The palm of a classroom robot hand needs a cover over its servo bottoms and leads. It is also part of the grip: with the hand upright, a 28 mm bar of 100 g rests on its top edge while four fingers press on it with up to 1.5 N each.

Measure from the middle of the frame plate's lower edge, x toward the thumb, y up. Three hexagon posts, M3 and 5.5 across flats, end 18.3 mm before the plate's back at (17.5, 57.5), (−21.5, 47.5) and (11, 27.5). The bar's axis lies at y = 86, 25 mm before the plate's back.

Four leads come out low down on the little-finger side, between (−11.5, 25) and (−2.5, 17), and hang free. A fifth, the thumb's, comes out at (12, 5.5), 18 mm before the plate's back, and needs its way kept open. Keep within x = −50 to 42 and y = 0 to 76. It is the face that pupils see. 1,000 a year.

A flat, glossy face at 1,000 a year, with no load worth a metal plate, suits 2 mm black cast acrylic. The laser cuts it and leaves a clean edge with no further finish.

The top edge is a shallow arch with its crest at y = 72.6. The bar's underside is at 72.8 where it passes the cover's front face, so the bar settles on the crest about where the fingers expect it.

Four fingers press with 6 N at most, about 20 mm above the line of the two upper posts. Over a width of some 75 mm that is 120 / 50 = 2.4 MPa, little for acrylic.

The outline is about 81 × 67 mm. On the little-finger side it stops near y = 29, so the four leads come out below it; on the thumb side it runs down to y = 5.6. At x = 12 its edge is at y = 6.9, just above the thumb's lead. All corners are rounded. Three plain 3.2 mm holes take the M3 screws with 0.2 to spare.

The model, in CadQuery:

```python
"""Palm cover: x and y from the middle of the frame plate's lower edge; z = 0 is the cover's back, on the ends of the posts."""

import cadquery as cq

COVER_T = 2
CLEAR = {2: 2.2, 2.5: 2.7, 3: 3.2}  # clearance holes
COVER_SCREWS = [(17.5, 57.5), (-21.5, 47.5), (11, 27.5)]
COVER_OUTLINE = [(7, 4.5, 7), (28, 14.5, 10), (37, 23, 6), (36, 68, 5), (-2.5, 73, 20), (-37, 62.5, 10), (-44.5, 63.5, 2), (-40, 39, 30), (-35, 28, 6), (-1.5, 29.5, 8), (-0.5, 10, 5)]  # x, y, corner radius


def rounded(corners, thickness):
    """A plate through corners (x, y, radius)."""
    plate = cq.Workplane("XY").polyline([c[:2] for c in corners]).close().extrude(thickness)
    for x, y, radius in corners:
        if radius:
            corner = cq.selectors.NearestToPointSelector((x, y, thickness / 2))
            plate = plate.edges("|Z").edges(corner).fillet(radius)
    return plate


cover = (
    rounded(COVER_OUTLINE, COVER_T)
    .copyWorkplane(cq.Workplane("XY"))
    .pushPoints(COVER_SCREWS)
    .circle(CLEAR[3] / 2)
    .cutBlind(COVER_T)
)

result = cover
```
